A quadcopter carries small items in a rainproof canister slung beneath it. This is the canister's body; lids and hangers exist.

- It must hold an item 35 mm across and 55 mm long between the lids.
- Each lid has a 40.6 mm spigot, 7 mm deep, with a 2 mm O-ring in a groove of 37.5 mm diameter. The lid's rim is 44 mm across.
- Two hangers, 10 mm wide with outer faces 52 mm apart, have 44.2 mm bores. Each holds a 1.5 mm O-ring in a groove of 46.5 mm diameter.
- The body is pushed lengthwise through the hangers, and slides aside to reach screws above it.
- O-rings should be squeezed by 10 to 20% and must survive assembly.
- 200 a year.

Both O-rings act directly on the tube, so its two diameters follow from their squeeze. At 44 mm outside, a hanger's ring has 1.25 mm of room for its 1.5 mm cord, a squeeze of 17%. At 41 mm inside, a lid's ring has 1.75 mm for 2 mm, or 12%. That makes a 44 x 1.5 mm tube, sawn from aluminium 6061-T6 and anodised.

The length is 80 mm. Two 7 mm spigots leave 66 mm between them for the item, and the tube projects 14 mm beyond each hanger.

A square end would shave the rings. Both ends therefore taper outside and inside, 0.35 mm deep over 1.2 mm, an angle of 16°. About 0.8 mm of flat end remains for the lid's rim. Tumbling rounds the edges where the tapers meet the tube. There are no holes or brackets: friction in the O-rings holds the canister and lets it slide.

The part in CadQuery (millimetres):

```python
"""Pod tube."""

import cadquery as cq

POD_D = 44
POD_WALL = 1.5
POD_L = 80
POD_LEAD_IN = (0.35, 1.2)  # deep and long: 16 degrees at each end, outside and inside, for the O-rings (ISO 3601-2)


def make_pod_tube():
    """A rainproof canister for small loads. Its ends lead into the hangers' O-rings and over those of the lids."""
    outer, inner, (deep, long) = POD_D / 2, POD_D / 2 - POD_WALL, POD_LEAD_IN
    end = [(outer, POD_L / 2 - long), (outer - deep, POD_L / 2), (inner + deep, POD_L / 2), (inner, POD_L / 2 - long)]
    return (
        cq.Workplane("XZ")
        .polyline(end + [(r, -z) for r, z in reversed(end)])
        .close()
        .revolve(360, (0, 0), (0, 1))
    )


result = make_pod_tube()
```
